The end wall of a folding crate also houses its latch. Datum: mid-width, ground level, inner face; x runs along the wall, y outward.

- Hinge axis: z 29, y 9. Tray sockets at x ±70, ±147, ±240 admit lugs 18.8 wide; 4.8 mm slots admit pins while the wall is flat, and lead to 7.3 mm seats. Upright, it lands at z 35.
- Folded, it lies in a 19 mm gap under the side walls, whose lower edges are then at x ±264.
- Side-wall flanges stop it at y 17 beyond x ±262. It must hold the side walls in through windows there: x 265-273, z 140-155 and 210-225, y 11.5-20.
- Two bolts, 22 x 3.5, lie from x ±61 to ±276 at z 191, slide 7.5 inward and bring 64 N each.
- A handle (x ±77, z 189.6-226.5) slides 10 down. Its hooks pass inward at x ±24; its two 9 mm springs stand at x ±38, z 205.
- Lift: 370 N at a hand opening 90 wide, below the handle.
- Side walls' inner faces: x ±277. Their catches for the bolts reach in to x ±270.5 at z 180.5-193. Folded, these hang into the 19 mm gap at x ±135-147.5: by 6.5 over this wall's z 35-38, then tapering to nothing at z 58.
- Tray posts stand at x ±267-286, from y 3.5 outward, up to z 70; the tray's cheeks behind them start at x ±264, y 8, and end at z 64. Sprung barbs in the tray lap the lugs at x ±147 by 0.7, to keep the flat wall in.
- Top edge: z 230. The next crate rests on it, with 500 N as this wall's share of a stack; its foot reaches down inside to z 220, with ears at x ±269-271.5 that reach y 2.

Nearly everything here is a guide or a stop for something else, which points to one injection moulding in PP: a 2.5 mm skin with ribs out to the 19 mm that the folded stack allows.

- **Hinge:** six lugs carry 62 N each on average. Their D-shaped pins are 4.5 mm thick across the flat, to pass the slots.
- **Bolt channel:** two pairs of lips keep each bolt in. Near the end a rib bridges it and takes the 64 N close to where the bolt is loaded. Openings in the skin let the mould form the undersides.
- **Noses:** pairs of ribs enter the flange windows with 0.3 mm of play. Their last 5 mm taper, to draw in a leaning side wall.
- **Handle seat:** slotted pads take the hooks, two middle ribs guide the handle, and forks carry the springs.
- **Hand hole:** about 100 x 30 mm. Gusseted ribs behind the handle lead the lift to the top rib.

CAD program (FreeCAD, mm):

```python
"""Short wall. X runs along the wall, Y is the height above the ground, and Z goes outward from the inner face."""

from math import radians, tan
import FreeCAD as App
import Part
from FreeCAD import Vector

HALF_L = 400
HEIGHT = 230
INNER_X = 380
EDGE_R = 1.2
HOLE_R = 3.5
ROOT_R = 0.6
SKIN, RIB, THIN, FRAME = 2.5, 2.2, 1.7, 3  # a rib is measured at its tip
DRAFT, PLAY = 0.6, 0.3
SLOPE = tan(radians(DRAFT))
FOOT = 10
FLOOR = 20
LOW_RIM = 35
MOUTH_LEAD = 2
POST_X = 384
POST_Z = 70
EAR_X, EAR_Y = POST_X - 2, (269, 271.5)  # ribs at the foot's ends, which meet the posts
RIDGE_X = 390.5
SHORT_D = 19
SHORT_AXIS = 9
SHORT_Z = FLOOR + SHORT_AXIS
SHORT_LUGS, SHORT_LUG_R, SHORT_PIN_R = (70, 147, 240), 4, 3.5
LUG, PIN_END, SOCKET = 9, 15, 18  # half widths
FLAT = 1
SHORT_SNAPS = SHORT_LUGS[1:2]
STEP_Z, STEP = HEIGHT - FOOT, 2.5
FLANGE_X = HALF_L - FRAME
WINDOW_Y = (265, 273)
WINDOW_Z = (140, 210)
WINDOW_H = 15
BOSS_X = RIDGE_X + 1  # a boss behind the flange deepens each window; folded, it lies outside the low rim's ridge
CATCH = 6.5
CLIP_X, CLIP_W, CLIP_H, CARD = 42.5, 5, 4, 1  # label clips on all four walls, and the room behind them
STOP_X, TAB_W, TAB_H = 84, 12, 9  # the tab is shallow, or it would be a lump
SHORT_W, END_Y = 274.5, 261  # half width, and where the wall thins to pass behind the flange
SHORT_RIBS, BRACE_Z = (115, 186, 236), 110
BAND_Z, TOP_RIB_Z = 179.5, 221  # the bolts lie between these two ribs; the upper one stops beside the grip, which reaches higher
HOLE_W, HOLE_Z, HOLE_RIB, GUSSET_Z = 50, 146, 8, 139
LIP_Y, LIP_W, LIP = SHORT_RIBS[1:], 8, 5
NOSE_Y, NOSE_LEAD, NOSE_TIP = (WINDOW_Y[0] + PLAY, WINDOW_Y[1] - PLAY), 5, (268.4, 270.7)  # draws in a long wall that leans 2 degrees outward
STAY_Y, STAY_T, STAY_Z = (2.15, 12, 24), 2, 187  # ribs behind the grip, and the top of their gussets; the middle pair guides it
STROKE = 10
BOLT_H = 22
BOLT_T = 3.5
CHANNEL = (BAND_Z, BAND_Z + BOLT_H + 0.7)
DECK = SKIN + BOLT_T + 2 * PLAY  # level of the lips' undersides and of the grip's back
GRIP_W = 77
GRIP_FRONT = 18.5
GRIP_WALL = 2
GRIP_Z, GRIP_BACK = (BAND_Z + STROKE + 0.1, HEIGHT - FRAME - 0.5), GRIP_FRONT - GRIP_WALL
ARCH_Z = 197.5
THUMB_W, THUMB_Z = 24, (204, 220)
HOOK_H = 9
HOOK_SEAT = 3.8
HOOK_SLOT = (THUMB_W - 0.5, THUMB_W + 3.3, THUMB_Z[1] - HOOK_H - STROKE - PLAY, THUMB_Z[1] - 0.15)
SPRING_Y = 38
SPRING_Z = (205, GRIP_Z[1] - GRIP_WALL - 0.1)
FORK = 3  # from a spring's axis to each prong under it


def wedge(first, start, second, end):
    """A solid from one rectangle (x0, x1, y0, y1) at height start to another at height end."""
    (z0, (x0, x1, y0, y1)), (z1, (a0, a1, b0, b1)) = sorted(((start, first), (end, second)))
    solid = Part.makeWedge(y0, z0, x0, a0, b0, y1, z1, x1, a1, b1)
    return solid.rotated(Vector(), Vector(1, 1, 1), 120)  # a wedge rises along Y; this turns X, Y, Z to Y, Z, X


def inset(rect, by):
    x0, x1, y0, y1 = rect
    return x0 + by, x1 - by, y0 + by, y1 - by


def both(solids):
    """The solids and their mirror images in the other half of the wall."""
    # mirror() applies a shape's own placement twice; a new compound has none
    return solids + Part.Compound(solids).mirror(Vector(), Vector(1, 0, 0)).Solids


def drafted(rects, start, end):
    """Rectangles extruded from height start to height end, narrowing by the draft."""
    return [wedge(rect, start, inset(rect, abs(end - start) * SLOPE), end) for rect in rects]


def cells(xs, ys):
    """The rectangles between ribs whose middles lie at xs and ys."""
    return [inset((*across, *up), RIB / 2) for across in zip(xs, xs[1:]) for up in zip(ys, ys[1:])]


def pockets(rects, start, end, radius=ROOT_R):
    """Drafted pockets whose inside corners are all rounded."""
    top = max(start, end)
    return [
        solid.makeFillet(radius, [edge for edge in solid.Edges if edge.BoundBox.ZMin < top - 0.1])
        for solid in drafted(rects, start, end)
    ]


def rounded(rect, start, end, radius):
    """A drafted rectangle with round corners."""
    solid = drafted([rect], start, end)[0]
    return solid.makeFillet(radius, [edge for edge in solid.Edges if edge.BoundBox.ZLength > 1])


def hand_hole_edges(wall):
    inner_face = min(wall.Faces, key=lambda face: face.CenterOfMass.z)
    return sorted(inner_face.Wires, key=lambda wire: wire.Length)[-2].Edges  # the longest wire is the outline


def make_lug(radius, pin, neck):
    """A cored hinge lug with a D-shaped pin at each side; the axis is X, and the wall begins at Y = neck."""
    bar = Part.makeCylinder(pin, 2 * SOCKET, Vector(0, 0, -SOCKET))
    bar = bar.rotated(Vector(), Vector(-1, 1, -1), 120)  # along X, with its seam where the flat is cut
    flat = [(-PIN_END, PIN_END, -FLAT, pin + 1)]
    lug = drafted(flat, 0, -pin - 1)[0].fuse(drafted(flat, 0, pin + 1)).common(bar)
    for side in (-1, 1):
        lug = lug.fuse(drafted([(-LUG, LUG, -radius - 1, neck + 1)], 0, side * radius))
    upper, lower = Vector(-SOCKET, 0, radius), Vector(-SOCKET, 0, -radius)
    arc = Part.Arc(upper, Vector(-SOCKET, -radius, 0), lower).toShape()
    sides = Part.makePolygon(
        [lower, Vector(-SOCKET, neck + radius, -radius), Vector(-SOCKET, neck + radius, radius), upper]
    )
    outline = Part.Face(Part.Wire([arc, *sides.Edges])).extrude(Vector(2 * SOCKET, 0, 0))
    return lug.common(outline).cut(
        drafted(cells([THIN - LUG, 0, LUG - THIN], [SKIN - radius, neck + 1]), radius, SKIN - radius)
    )


def lug_ledge(radius, reach):
    """A cut in a lug's tip, as far as Y = reach, which leaves a square ledge for the finger's barb."""
    return drafted(cells([THIN - LUG, LUG - THIN], [-radius - RIB, reach + RIB / 2]), radius, 0)[0]


def clip_windows(middle, bottom):
    """Openings in the skin, through which the mould forms the backs of the label clips."""
    rects = [(x - CLIP_W / 2, x + CLIP_W / 2, bottom, bottom + CLIP_H) for x in (middle - CLIP_X, middle + CLIP_X)]
    return drafted(rects, 0, SKIN + CARD)


def label_holder(middle, bottom, depth):
    """A sloping tab, two clips, and two corner stops that sweep up the next upright ribs, over the rib whose top is at Y = bottom."""
    root, front = bottom - 1, SKIN + CARD + THIN
    tab = (middle - TAB_W / 2, middle + TAB_W / 2, root)
    parts = [wedge((*tab, bottom + TAB_H), SKIN, inset((*tab, bottom + 3), 0.1), SKIN + THIN)]
    for side in (-1, 1):
        clip, stop = middle + side * CLIP_X, middle + side * STOP_X
        parts += drafted([inset((clip - CLIP_W / 2, clip + CLIP_W / 2, root, bottom + CLIP_H), PLAY)], SKIN, front)
        ledge, foot, tip = ((*sorted((stop + side * start, stop + side * 31.5)), bottom + 4, bottom + 6) for start in (0, 20, 29))
        parts += drafted([(stop - 1, stop + 1, bottom + 4, bottom + 12), ledge], SKIN, front)
        parts.append(wedge(inset(foot, 0.1), front, inset(tip, PLAY), depth - 1))
    return parts


def mouth_lead(end, face):
    """The chamfer along a wall's top inner edge."""
    return wedge((-end, end, HEIGHT - MOUTH_LEAD - 1, HEIGHT + 1), face - 1, (-end, end, HEIGHT, HEIGHT + 1), face + MOUTH_LEAD)


def lip_windows():
    """Openings in the skin, through which the mould forms the undersides of the lips and of the bridge."""
    half, reach = LIP_W / 2 + 0.2, LIP + 0.2
    spans = ((CHANNEL[0], CHANNEL[0] + reach), (CHANNEL[1] - reach, CHANNEL[1]))
    end = (NOSE_Y[0] - 1, SHORT_W + 1, *CHANNEL)  # also lets the long wall's catch pass
    return drafted([(y - half, y + half, *span) for y in LIP_Y for span in spans] + [end], 0, DECK)


def ear_notch():
    """In the short wall's top inner corner, for the ear on the foot of the box above."""
    return drafted([(EAR_Y[0] - 5, SHORT_W + 1, STEP_Z - PLAY, HEIGHT + 1)], 0, EAR_X + STEP - INNER_X)


edge, past_end, end_d = FRAME - RIB / 2, SHORT_W + 1, FLANGE_X - INNER_X - 0.5
low, high, end = LOW_RIM + edge, HEIGHT - edge, SHORT_W - edge + 0.5
band, under_band, guide = BAND_Z - RIB / 2, BAND_Z - RIB, GRIP_W + 0.5 + RIB / 2

# The panel, its ribs and its hinge lugs
panel = [(-SHORT_W, SHORT_W, LOW_RIM, HEIGHT)]
ribs = [-x for x in reversed(SHORT_RIBS)] + [*SHORT_RIBS]
wall = drafted(panel, SHORT_AXIS, 0)[0].fuse(drafted(panel, SHORT_AXIS, SHORT_D))
wall = wall.cut(
    pockets(cells(ribs, [low, under_band]) + cells([-guide, guide], [band, high]), SHORT_D, SKIN)
    + both(
        pockets(
            cells([SHORT_RIBS[-1], end], [low, BRACE_Z, under_band])
            + cells([guide, *SHORT_RIBS[1:], end], [band, TOP_RIB_Z, high]),
            SHORT_D,
            SKIN,
        )
    )
)
lug = make_lug(SHORT_LUG_R, SHORT_PIN_R, LOW_RIM - SHORT_Z)
for y in SHORT_LUGS:
    wall = wall.fuse([lug.translated(Vector(x, SHORT_Z, SHORT_AXIS)) for x in (-y, y)])
ledge = lug_ledge(SHORT_LUG_R, LOW_RIM - SHORT_Z - PLAY)
for y in SHORT_SNAPS:
    wall = wall.cut([ledge.translated(Vector(x, SHORT_Z, SHORT_AXIS)) for x in (-y, y)])

# Hand hole, edged by a low rib and a sloping gusset
gusset, sill = (HOLE_W, HOLE_W + SKIN), HOLE_Z - SKIN
knee = inset((*gusset, sill, band), 0.06)
wall = wall.fuse(drafted([(-gusset[1], gusset[1], sill, band)], SKIN, HOLE_RIB))
wall = wall.fuse(
    both(
        [
            wedge((*gusset, GUSSET_Z, band), SKIN, knee, HOLE_RIB),
            wedge(knee, HOLE_RIB, inset((*gusset, under_band - 1, band), 0.2), SHORT_D),
        ]
    )
)
wall = wall.cut(rounded((-HOLE_W - PLAY, HOLE_W + PLAY, HOLE_Z, under_band - 1), SHORT_D, 0, HOLE_R))
wall = wall.fuse(label_holder(0, LOW_RIM + FRAME, SHORT_D))
wall = wall.cut(clip_windows(0, LOW_RIM + FRAME))

# Bolt channel: two pairs of lips guide the bolt, and a rib that bridges it at the end takes the load
spans = ((band, CHANNEL[0] + LIP), (CHANNEL[1] - LIP, CHANNEL[1] + SKIN))
lips = [(y - LIP_W / 2, y + LIP_W / 2, *span) for y in LIP_Y for span in spans]
wall = wall.cut(both(drafted([(GRIP_W - 2, past_end, *CHANNEL)], SHORT_D, SKIN)))
wall = wall.fuse(both(drafted(lips, SKIN, DECK + SKIN)))
wall = wall.fuse(both(drafted([(NOSE_Y[0], NOSE_Y[0] + SKIN, WINDOW_Z[0] + 2, high)], SKIN, end_d)))
wall = wall.cut(both(lip_windows()))

# Reliefs for the long wall's flange and its bosses, the base's post and cheek, and the catch of a folded long wall
for rect, level in (
    ((END_Y, past_end, 0, HEIGHT + 1), end_d),
    ((END_Y - 2, past_end, WINDOW_Z[0] - FRAME - 1, WINDOW_Z[0] + WINDOW_H + FRAME + 1), BOSS_X - INNER_X - 0.5),
    ((END_Y - 2, past_end, WINDOW_Z[1] - FRAME - 1, HEIGHT + 1), BOSS_X - INNER_X - 0.5),
    ((END_Y, past_end, 0, POST_Z + 2), POST_X - INNER_X - 1),
    ((SHORT_LUGS[1] - SOCKET, SHORT_LUGS[1] + SOCKET, LOW_RIM - 0.5, LOW_RIM + FRAME + 1), SHORT_D - CATCH - 1),
):
    wall = wall.cut(both(drafted([rect], SHORT_D, level)))

# Two noses, each a pair of ribs with a long lead-in, enter the flange's windows
for z in (z + up for z in WINDOW_Z for up in (2 * PLAY, WINDOW_H - 2 * PLAY - SKIN)):
    nose, tip = (*NOSE_Y, z, z + SKIN), HALF_L - INNER_X
    neck = inset(nose, (tip - NOSE_LEAD - SKIN) * SLOPE)
    wall = wall.fuse(
        both(
            [
                wedge(nose, SKIN, neck, tip - NOSE_LEAD),
                wedge(neck, tip - NOSE_LEAD, (*NOSE_TIP, z + 0.5, z + SKIN - 0.5), tip),
            ]
        )
    )

# The top edge leads the foot of the box above in, and the skin steps out round its ear
step = (EAR_Y[0] - 5 - RIB, SHORT_W - 1, STEP_Z - PLAY - RIB, HEIGHT - 1)
wall = wall.fuse(both(drafted([step], SKIN, EAR_X + STEP - INNER_X + RIB)))
wall = wall.cut(both(ear_notch()) + [mouth_lead(past_end, 0)])

# Low, gusseted ribs behind the grip lead the lifting load from the hand hole to the top rib
prongs = (SPRING_Y - FORK, SPRING_Y + FORK)
for y in (*STAY_Y, *prongs):
    span = (y - STAY_T / 2, y + STAY_T / 2)
    wall = wall.fuse(both(drafted([(*span, band, high)], SKIN, DECK)))
    wall = wall.fuse(
        both([wedge(inset((*span, band, STAY_Z), 0.1), DECK, inset((*span, band, BAND_Z + 1), 0.2), SHORT_D - 2)])
    )

# A fork with a lead-in carries each spring
for y in prongs:
    prong, knee = (y - STAY_T / 2, y + STAY_T / 2, ARCH_Z + GRIP_WALL + 0.5, SPRING_Z[0]), GRIP_BACK - 2
    y0, y1, z0, z1 = neck = inset(prong, (knee - SKIN) * SLOPE)
    wall = wall.fuse(
        both(
            [
                wedge(prong, SKIN, neck, knee),
                wedge(neck, knee, inset((y0, y1, z0, z1 - 1.5), 0.05), GRIP_BACK - 0.5),
            ]
        )
    )

# Raised, slotted pad: the grip slides on it, and its hook catches behind it, sunk under the inner face
wall = wall.fuse(both(drafted([inset(HOOK_SLOT, -3.7)], SKIN, DECK)))
wall = wall.cut(both(drafted([inset(HOOK_SLOT, -1.5)], 0, HOOK_SEAT) + drafted([HOOK_SLOT], DECK, HOOK_SEAT)))

wall = wall.removeSplitter()
wall = wall.makeFillet(EDGE_R, hand_hole_edges(wall))

result = wall
Part.show(result)
```
